- A robot's gripper closes when a long 8 mm screw is turned and pulled. This gear turns the screw and passes its pull on.
- Datum: the rear face of a thrust ball bearing, 8 x 16 x 5 mm, which takes the pull. Distances run backward from it.
- Two thin M8 nuts on the screw's tail, 13 mm across flats, press on the gear at 13 mm.
- The screw has a 3 mm key from 0.5 to 12.5 mm.
- Driving pinion: module 1, 28 teeth, hardened, on a 38 mm centre distance. Its face runs from 1.5 mm ahead of the datum to 6 mm behind it.
- Another gear turns 2.5 mm ahead of the datum.
- Loads: 2.7 N m, and a pull of 2,000 N with peaks of 3,000 N.
- 20 a year.

Two loads pass through: torque from pinion to key, and the screw's pull from nuts to bearing. The torque is light. On 48 teeth of module 1 it makes 2.7 / 0.024 = 113 N, so C45 can stay soft against the hard pinion, and I save the hardening and the grinding after it.

For the pull, a 16 mm hub runs back from the teeth to the nuts at 13 mm. Its ring of about 150 mm² sees 20 MPa at 3,000 N. Toothed disc and hub together carry the keyway along the key's whole length, with 2.6 mm of wall left above it in the hub.

The toothed rim has to reach 1.5 mm ahead of the bearing's rear face to meet the pinion. So the front has a recess of 17 mm diameter and 1.5 mm depth, in which the 16 mm bearing sits. The blank is turned and broached, then hobbed.

The part in CadQuery (millimetres):

```python
"""Grip gear. z points forward; the datum, the thrust bearing's rear face, lies at z = -95."""

import math
import cadquery as cq

KEYWAY = {2: (1.2, 1), 3: (1.8, 1.4), 4: (2.5, 1.8), 5: (3, 2.3), 6: (3.5, 2.8)}  # DIN 6885, by the key's width: depth in shaft, in hub
BACKLASH, KEY_PLAY, LEAD_IN = 0.08, 0.05, 0.5
SHAFT_END = -29
PINION_FACE = 7.5
WRIST_HALF = 36
ROLL_TEETH = 48
ROLL_SHAFT_END = -90
GRIP_SCREW_D = 8


def cos(degrees):
    return math.cos(math.radians(degrees))


def sin(degrees):
    return math.sin(math.radians(degrees))


def polar(r, degrees):
    return r * cos(degrees), r * sin(degrees)


def tooth_half(m, count, r, backlash=BACKLASH):
    """Half the angle that an involute tooth of 20 degrees takes up at a radius."""
    pitch = m * count / 2
    involute = lambda r: math.tan(math.acos(pitch * cos(20) / r)) - math.acos(pitch * cos(20) / r)
    return math.degrees((math.pi * m - 2 * backlash) / (4 * pitch) + involute(pitch) - involute(r))


def teeth(m, count, z=0):
    """A gear's outline, with a tooth on +x."""
    pitch = m * count / 2
    base, tip, root = pitch * cos(20), pitch + m, pitch - 1.25 * m
    half = lambda r: tooth_half(m, count, r)
    low = max(base, root + 0.35 * m)
    flank = [(r, half(r)) for r in (low, 0.55 * low + 0.45 * tip, tip)]
    foot = half(low) + math.degrees(0.24 * m / root)
    profile = cq.Workplane("XY", origin=(0, 0, z)).moveTo(*polar(root, -foot))
    for k in range(count):
        turn = k * 360 / count
        up = [polar(r, turn - a) for r, a in flank]
        down = [polar(r, turn + a) for r, a in flank[::-1]]
        profile = (
            profile.lineTo(*up[0])
            .threePointArc(up[1], up[2])
            .threePointArc(polar(tip, turn), down[0])
            .threePointArc(down[1], down[2])
            .lineTo(*polar(root, turn + foot))
            .threePointArc(polar(root, turn + 180 / count), polar(root, turn + 360 / count - foot))
        )
    return profile.close()


GRIP_TEETH_Z = -2 * WRIST_HALF + SHAFT_END
THRUST = (8, 16, 5)
GRIP_END = GRIP_TEETH_Z - 7
GRIP_KEY = 3
MOUTH = ROLL_SHAFT_END - THRUST[2]

hub = cq.Workplane("XY", origin=(0, 0, GRIP_END)).circle(16 / 2).extrude(GRIP_TEETH_Z - GRIP_END)
seat = cq.Workplane("XY", origin=(0, 0, MOUTH)).circle((THRUST[1] + 1) / 2).extrude(-MOUTH)
bore = cq.Workplane("XY", origin=(0, 0, GRIP_END)).circle(GRIP_SCREW_D / 2).extrude(MOUTH - GRIP_END)
keyway = cq.Workplane("XY", origin=(0, 0, GRIP_END)).box(
    GRIP_SCREW_D / 2 + KEYWAY[GRIP_KEY][1], GRIP_KEY + KEY_PLAY, MOUTH - GRIP_END, centered=(False, True, False)
)

gear = teeth(1, ROLL_TEETH, GRIP_TEETH_Z).extrude(PINION_FACE).union(hub).cut(seat).cut(bore)

# The chamfer round the bore's mouth
gear = gear.edges(
    cq.selectors.BoxSelector(
        (-GRIP_SCREW_D / 2 - 1, -GRIP_SCREW_D / 2 - 1, MOUTH - 0.1),
        (GRIP_SCREW_D / 2 + 1, GRIP_SCREW_D / 2 + 1, MOUTH + 0.1),
        boundingbox=True,
    )
).chamfer(LEAD_IN)

result = gear.cut(keyway)
```
